This part carries a stone saw's spindle and motor, shields its 115 x 2 mm blade, and holds the hinged sole plate. From the spindle axis (x forward, y up) and the blade's outer face (z 0) it takes: a bearing unit's 37 mm spigot at z 10, with M5 screws 27 mm out at −8° and 172°; a 17 mm bearing at z 37; the motor's 26 mm bearing at (3.3, 23.5, 37), 68 mm fan at z 47.5, and housing at z 54, screwed M5 51 mm off that axis at 85°, 47.5 mm at 218° and 310°; the plate's M5 pivot at (67.5, −1), z 16–42; its 16 mm strap, 143 mm round the pivot, locked by M6 at 174.5°, z 21.5; and its top face at y −22. It sees 4 N m at the spindle, 150 N on the handle and hot, gritty air; 60,000 yearly.

Blade cover, bearing seats and hinge lug want to be one piece, so that a single body sets the gears' 23.73 mm centres. At 60,000 a year that means die-cast A380.

The cover's inner radius is 59.5 mm, 2 mm clear of the blade. Its lower edge stops on the sole plate at y −22, so full depth needs no separate stop.

The spigot bore and both bearing seats are cast undersize and bored. Aluminium grows more than a steel bearing when hot, so the 26 mm seat has a 28.4 mm groove for an O-ring that keeps the outer ring from creeping.

Nine windows, 5.5 mm wide, let the fan's air out through the rim.

The 26 mm hinge lug fills the space between the plate's ears. Behind the blade, an arm carries a milled pad for the strap, tapped M6 through 12 mm of metal.

The part in CadQuery (millimetres):

```python
"""Gear case."""

from math import cos, radians, sin, sqrt, tan
import cadquery as cq


def polar(r, angle, about=(0, 0)):
    return about[0] + r * cos(radians(angle)), about[1] + r * sin(radians(angle))


WALL = 2.5
DRAFT = 1
STOCK = 0.5
BLADE_R = 57.5
BEARINGS = {"6002": (15, 32, 9), "606": (6, 17, 6), "629": (9, 26, 8), "608": (8, 22, 7)}
MODULE = 0.8
PINION_TEETH = 18
GEAR_TEETH = 37
HELIX = 22
MOTOR_ANGLE = 82
FACE_MODULE = MODULE / cos(radians(HELIX))
MOTOR_AT = polar(FACE_MODULE * (PINION_TEETH + GEAR_TEETH) / 2, MOTOR_ANGLE)
BOX_Z = 6
SEAT_Z = 10
INNER_Z = 37
O_GROOVE_D = 28.4
O_GROOVE_W = 2
O_RING_Z = INNER_Z + 4
BOX_D = 43
SPIGOT_D = 37
BOX_END = 22.5
BOX_EAR = 12
BOX_SCREW_R = 27
BOX_BOSS_Z = 25
BOX_SCREWS = [polar(BOX_SCREW_R, MOTOR_ANGLE + a) for a in (-90, 90)]
GUARD_R, GUARD_IN, LIP_R, LIP_FLAT, LIP_Z, BACK_Z, JOINT_Z = 62, 59.5, 40, 35, -14, 12, 54
FLARE_R, BOSS_END, TAIL_SEAT, WINDOW_Z, WINDOW_W = 65, 46.5, 6.4, 35, 5.5
WINDOWS, LOW_WINDOWS = [32, 50, 68, 131, 150], [238, 255, 272, 289]
GROOVES, GROOVE_AT, GROOVE_STEP = 8, 80, 10
LUG_D = 10
LUG_Z = 36
THREAD_L = 16.5
LOW_LUG_R = 47.5
LOW_LUGS = (218, 310)
REGISTER_D, REGISTER_L = 7.5, 2  # centres the housing at each screw
CASE_SCREWS = [polar(51, 85), *(polar(LOW_LUG_R, a) for a in LOW_LUGS)]
TAIL = [(-57, 16.5), (-76, 17), (-83, 10), (-82, 3), (-76, 5.5), (-72, 5), (-57, 12.5)]
BARREL_R = 42
BAND_X = 47
BAND_W = 33
DEPTH, RAISED, HINGE_AT, HINGE_Z, HINGE_W, HINGE_R, HINGE_HOLE = 34, 25, (67.5, -1), 16, 26, 7, 5.1
SOLE = DEPTH - BLADE_R
SHOE_T = 1.5
STRAP_R = 143
STRAP_W = 16
STRAP_Z = 21.5
LOCK_ANGLE = 30.5
EAR_CUTTER, EAR_CUT_AT = 50, (HINGE_AT[0] + 16, HINGE_AT[1])  # saws the gap for the bracket's near ear
LOCK = (
    cq.Location((*HINGE_AT, STRAP_Z))
    * cq.Location((0, 0, 0), (0, 0, 1), 180 - LOCK_ANGLE + RAISED)
    * cq.Location((0, 0, 0), (0, 1, 0), 90)
    * cq.Location((0, 0, STRAP_R))
)
LOCK_PAD = LOCK * cq.Location((0, 0, -0.05))


def placed(shape, at, turn=0, origin=(0, 0)):
    """Moved out to at, turned about Z, then carried to origin."""
    return shape.translate((*at, 0)).rotate((0, 0, 0), (0, 0, 1), turn).translate((*origin, 0))


def turned(*points):
    """Round about Z, from the (radius, z) corners of its section."""
    return cq.Workplane("XZ").polyline(points).close().revolve(360, (0, 0, 0), (0, 1, 0))


def peg(d, z0, z1, draft=DRAFT):
    """d across at z0, narrowing toward z1."""
    return turned((0, z0), (d / 2, z0), (d / 2 - abs(z1 - z0) * tan(radians(draft)), z1), (0, z1))


def block(length, width, z0, z1, draft=DRAFT, r=0):
    """length x width at z0, narrowing toward z1."""

    def section(less):
        s = cq.Sketch().rect(length - 2 * less, width - 2 * less)
        return s.vertices().fillet(r - less) if r else s

    end = section(abs(z1 - z0) * tan(radians(draft))).moved(cq.Location((0, 0, z1 - z0)))
    return cq.Workplane("XY", origin=(0, 0, z0)).placeSketch(section(0), end).loft(ruled=True)


def plate(points, z, height):
    """Straight-sided, on the given (x, y) corners."""
    return cq.Workplane("XY", origin=(0, 0, z)).polyline(points).close().extrude(height)


def arc_slot(points, width, z, height):
    """Round-ended slot along the arc through three points."""
    start, middle, end = (cq.Vector(*p) for p in points)
    arc = cq.Edge.makeThreePointArc(start, middle, end)
    centre = arc.arcCenter()

    def beside(p, by):
        return (p + (p - centre).normalized() * by).toTuple()[:2]

    h = width / 2
    return (
        cq.Workplane("XY", origin=(0, 0, z))
        .moveTo(*beside(start, h))
        .threePointArc(beside(middle, h), beside(end, h))
        .threePointArc((end + arc.tangentAt(1) * h).toTuple()[:2], beside(end, -h))
        .threePointArc(beside(middle, -h), beside(start, -h))
        .threePointArc((start - arc.tangentAt(0) * h).toTuple()[:2], beside(start, h))
        .close()
        .extrude(height)
    )


def hood(r, z0, z1, lean):
    """The guard's form: half a bevelled drum that runs on straight below the spindle."""
    side = [(r - 6 - lean, z0), (r - lean, z0 + 4), (r, z1)]
    drum = cq.Workplane("XZ").polyline([(0, z0), *side, (0, z1)]).close().revolve(180, (0, 0, 0), (0, 1, 0))
    outline = side + [(-x, z) for x, z in reversed(side)]
    wire = cq.Wire.makePolygon([cq.Vector(x, 0, z) for x, z in outline], close=True)
    return drum.union(cq.Workplane(obj=cq.Solid.extrudeLinear(wire, [], cq.Vector(0.02, -1, 0) * 30)))


def box_flange(grow, z0, z1):
    base = cq.Workplane("XY", origin=(0, 0, z0))
    ear = BOX_EAR + 2 * grow
    ears = base.slot2D(2 * BOX_SCREW_R + ear, ear, MOTOR_ANGLE - 90).extrude(z1 - z0)
    return base.circle(BOX_D / 2 + grow).extrude(z1 - z0).union(ears)


def blade_room():
    """Narrows upward, for the slide that forms it."""
    return (
        cq.Workplane("YZ")
        .polyline([(-30, LIP_Z + 1.7), (62, LIP_Z + 3), (62, BACK_Z - 3.6), (-30, BACK_Z - 2.3)])
        .close()
        .extrude(70, both=True)
        .intersect(hood(GUARD_IN, LIP_Z + 1.5, BACK_Z, 0))
    )


def guard():
    # name field, grooves and the arrow of rotation
    z = LIP_Z - 1
    relief = plate([(38, 7), (50, 1.5), (70, 1.5), polar(80, 40), polar(70, 69), polar(55, 69), polar(40, 60)], z, 13)
    relief = relief.cut(peg(2 * (LIP_R + 2.5), z, z + 13, 0))
    groove = arc_slot([(42, -1.5), (52, 0.3), (64, 0)], 1.4, z, 13)
    for i in range(GROOVES):
        relief = relief.union(placed(groove, (0, 0), GROOVE_AT + i * GROOVE_STEP))
    relief = (
        relief.union(arc_slot([polar(46.5, a) for a in (127, 136, 145)], 2.4, z, 13))
        .union(plate([polar(43.5, 144), polar(49.5, 144), polar(46.5, 154)], z, 13))
        .cut(hood(GUARD_R - 0.4, LIP_Z + 0.4, BACK_Z, 0.5))
    )

    # its lower edge stops on the shoe at full depth
    outline = [(70, 70), (-70, 70), (-70, 13.5), (-50, 13.5), (-42, -9), (-14, SOLE + SHOE_T), (20, SOLE + SHOE_T), (40, -16), (70, -16)]
    body = hood(GUARD_R, LIP_Z, BACK_Z, 0.5).intersect(plate(outline, LIP_Z, BACK_Z - LIP_Z))

    tail = cq.Sketch().polygon([*TAIL, TAIL[0]]).vertices().fillet(1.5)
    body = (
        body.union(cq.Workplane("XY", origin=(0, 0, BACK_Z)).placeSketch(tail).extrude(-21, taper=DRAFT))
        .cut(plate([(-63, 14), (-70, 14), (-72, 3), (-63, 3)], -9, 3))
        .cut(plate([(-74, 14), (-84, 9), (-84, 2), (-76, 2)], -9, 3))
        .cut(blade_room())
    )

    # opening in the lip
    flat = sqrt(LIP_R**2 - LIP_FLAT**2)
    opening = (
        cq.Workplane("XY", origin=(0, 0, LIP_Z))
        .moveTo(flat, LIP_FLAT)
        .threePointArc((0, -LIP_R), (-flat, LIP_FLAT))
        .close()
        .extrude(4)
        .union(plate([(-56, 13.5), (-56, -30), (60, -30), (60, -2), (48, -1.5), (42, 3), (36, 15), (-36, 15.5)], LIP_Z, 4))
    )

    # the skirt slants back from the line of cut
    slant = (
        cq.Workplane("YZ")
        .polyline([(-2, LIP_Z - 1), (-2, -9.5), (-30, 5), (-30, LIP_Z - 1)])
        .close()
        .extrude(70, both=True)
    )
    return body.cut(opening).cut(slant).cut(relief)


def gear_room():
    """As cast, with stock in both bores and a lead-in to each."""
    r, seat = SPIGOT_D / 2 - 0.3, BEARINGS["606"][1] / 2 - 0.3
    return turned((0, SEAT_Z - 1), (r + 1.2, SEAT_Z - 1), (r, SEAT_Z + 1.2), (r - 0.4, INNER_Z - 0.5), (seat + 0.7, INNER_Z - 0.5), (seat, INNER_Z + 0.5),
                  (seat - 0.15, INNER_Z + 5.7), (6.5, INNER_Z + 5.7), (6.4, INNER_Z + 7), (0, INNER_Z + 7))


def cored_leads():
    """Pins from the motor side, for the holes that are drilled later."""
    return [placed(peg(HINGE_HOLE - 0.3, HINGE_Z + HINGE_W, HINGE_Z + 11.5, 2), HINGE_AT),
            *(placed(peg(4, JOINT_Z + STOCK, LUG_Z), at, origin=MOTOR_AT) for at in CASE_SCREWS),
            *(placed(peg(4, BOX_BOSS_Z, SEAT_Z - 0.3, 1.5), at) for at in BOX_SCREWS)]


def hinge_lead():
    return placed(peg(HINGE_HOLE - 0.3, BACK_Z, BACK_Z + 14, 2), HINGE_AT)


def lock_lead():
    at = (LOCK * cq.Location((0, 0, -5))).toTuple()[0]
    return peg(4, -6, 9.5, 2).rotate((0, 0, 0), (0, 1, 0), 90).translate(at)


def lug_pockets():
    pocket = block(10, 6.6, BOX_Z, LUG_Z, 1.3, r=3.2)
    return [placed(pocket, (LOW_LUG_R - 1.7, 0), a, MOTOR_AT) for a in LOW_LUGS]


def tail_pocket():
    return block(15, 19, 0, 14.3, 2, r=1.5).rotate((0, 0, 0), (1, 0, 0), -90).translate((-69.5, 0, 6))


def fan_room():
    """Round the fan."""
    top = JOINT_Z + STOCK
    # takes the box screws
    bosses = placed(block(38.5, 90, BACK_Z, BOX_BOSS_Z), (-15, 0), MOTOR_ANGLE)
    bosses = bosses.union(placed(block(12.6, 90, BACK_Z, INNER_Z + 2), (-15, 0), MOTOR_ANGLE))
    for y in (22.8, -22.8):
        bosses = bosses.cut(placed(peg(5, BOX_BOSS_Z, BACK_Z, 2), (8.7 - 15, y), MOTOR_ANGLE))
    return (
        placed(peg(2 * (BARREL_R - WALL), top, BACK_Z), MOTOR_AT)
        .union(placed(block(20, BAND_W - 8, top, BACK_Z, r=2), (14 - BAND_X, 0), origin=MOTOR_AT))
        .intersect(turned((0, BACK_Z), (GUARD_R - WALL, BACK_Z), (FLARE_R - WALL, top), (0, top)))
        .cut(peg(BOX_D, BACK_Z, INNER_Z + 2))
        .cut(peg(24, INNER_Z, BOSS_END, 2))
        .cut(placed(peg(33, BACK_Z, INNER_Z + 8), MOTOR_AT))
        .cut(bosses)
    )


def case_casting():
    top, grow = JOINT_Z + STOCK, (JOINT_Z - BACK_Z) * tan(radians(DRAFT))
    lug = (MOTOR_AT[0] + CASE_SCREWS[0][0], MOTOR_AT[1] + CASE_SCREWS[0][1])
    body = (
        placed(peg(2 * (BARREL_R + grow), BACK_Z, top), MOTOR_AT)
        .intersect(turned((0, BACK_Z), (GUARD_R, BACK_Z), (FLARE_R, top), (0, top)))
        .union(guard())
        .union(peg(BOX_D, BACK_Z, INNER_Z + 2))
        # under the handle's heel
        .union(placed(block(20 + 2 * grow, BAND_W - 1, BACK_Z, top, r=3), (11.5 - BAND_X, 0), origin=MOTOR_AT))
        .union(placed(block(12, 8, BACK_Z, top, r=2.5), (BAND_X - 5, BAND_W / 2 - 3.5), origin=MOTOR_AT))
    )
    for a in LOW_LUGS:
        body = body.union(
            cq.Workplane("XY", origin=(*polar(0.9 * LOW_LUG_R, a, MOTOR_AT), BACK_Z))
            .slot2D(0.2 * LOW_LUG_R + LUG_D + 1.5, LUG_D + 1.5, a)
            .extrude(top - BACK_Z, taper=DRAFT)
        )
    body = body.union(
        cq.Workplane("XY", origin=(lug[0], lug[1] - 6, top))
        .slot2D(12 + LUG_D + 0.6, LUG_D + 0.6, 90)
        .extrude(LUG_Z - top, taper=DRAFT)
    )
    body = body.cut(placed(block(6, 5, top, LUG_Z + 3.5, 2, r=1.5), (lug[0], lug[1] - 7.3)))

    # hinge lug
    hinge = (
        cq.Sketch()
        .polygon([(34.5, -1), polar(HINGE_R, -100, HINGE_AT), polar(HINGE_R, 50, HINGE_AT), (44, 23), (36, 10), (34.5, -1)])
        .push([HINGE_AT])
        .circle(HINGE_R + 0.2)
        .clean()
    )
    pocket = cq.Sketch().polygon([(40, 0.5), (60, -3.7), (63, 6), (46.5, 17), (40, 0.5)]).vertices().fillet(1.7)
    body = body.union(
        cq.Workplane("XY", origin=(0, 0, BACK_Z)).placeSketch(hinge).extrude(HINGE_Z + HINGE_W - BACK_Z, taper=DRAFT)
    ).cut(
        cq.Workplane("XY", origin=(0, 0, HINGE_Z + HINGE_W)).placeSketch(pocket).extrude(-HINGE_W - 2, taper=1.5)
    )

    # arm for the depth lock
    arm_x, arm_angle = 17.5 - STRAP_R, RAISED - LOCK_ANGLE
    body = body.union(placed(block(36, 12, BACK_Z, STRAP_Z + 7, r=1.5), (arm_x, 0), arm_angle, HINGE_AT))
    body = body.cut(placed(block(19, 7.5, STRAP_Z + 7, BACK_Z + WALL, 1.5, r=1.5), (arm_x + 4, 0), arm_angle, HINGE_AT))

    body = (
        body.cut(fan_room())
        .cut(box_flange(0.5, BOX_Z, SEAT_Z - 0.3))
        .cut(gear_room())
        .cut(placed(peg(22, INNER_Z + 1, BACK_Z + 1), MOTOR_AT))
        .cut(placed(peg(BEARINGS["629"][1] - 0.5, top, INNER_Z + 0.3), MOTOR_AT))
        .cut(placed(peg(BEARINGS["629"][1] + 1.7, BOSS_END, INNER_Z + 6, 20), MOTOR_AT))  # lead-in
    )
    for angles, z in ((WINDOWS, WINDOW_Z), (LOW_WINDOWS, INNER_Z + 2)):
        for a in angles:
            body = body.cut(placed(block(9, WINDOW_W, top, z, 1.5), (BARREL_R, 0), a, MOTOR_AT))
    for tool in [*cored_leads(), hinge_lead(), lock_lead(), tail_pocket(), *lug_pockets()]:
        body = body.cut(tool)
    return body


case = (
    case_casting()
    .cut(cq.Workplane("XY", origin=(0, 0, JOINT_Z)).box(250, 250, 10, centered=(True, True, False)))
    .cut(box_flange(0.5, BOX_Z, SEAT_Z))
    .cut(peg(SPIGOT_D, SEAT_Z, BOX_END + 0.5, 0))
    .cut(peg(BEARINGS["606"][1], INNER_Z - 1, INNER_Z + TAIL_SEAT, 0))  # ISO 15 seat, 606, floating
    .cut(placed(peg(BEARINGS["629"][1], INNER_Z, BOSS_END, 0), MOTOR_AT))  # ISO 15 seat, 629
    .cut(placed(peg(O_GROOVE_D, O_RING_Z - O_GROOVE_W / 2, O_RING_Z + O_GROOVE_W / 2, 0), MOTOR_AT))
)
for at in CASE_SCREWS:
    case = (
        case.cut(placed(peg(REGISTER_D, JOINT_Z, JOINT_Z - REGISTER_L, 0), at, origin=MOTOR_AT))
        .cut(placed(peg(5, JOINT_Z, JOINT_Z - THREAD_L, 0), at, origin=MOTOR_AT))
        .cut(placed(peg(4.2, JOINT_Z, LUG_Z - 0.5, 0), at, origin=MOTOR_AT))
    )
for at in BOX_SCREWS:
    case = case.cut(placed(peg(5, SEAT_Z, BOX_BOSS_Z, 0), at))
case = case.cut(placed(peg(HINGE_HOLE, BACK_Z, JOINT_Z, 0), HINGE_AT))
case = case.cut(placed(peg(EAR_CUTTER, BACK_Z, HINGE_Z, 0), EAR_CUT_AT))

pad = cq.Workplane(cq.Plane(LOCK_PAD))
case = case.cut(pad.box(STRAP_W + 3, 16, 3, centered=(True, True, False)))
case = case.cut(pad.circle(3).extrude(-14))

result = case
```
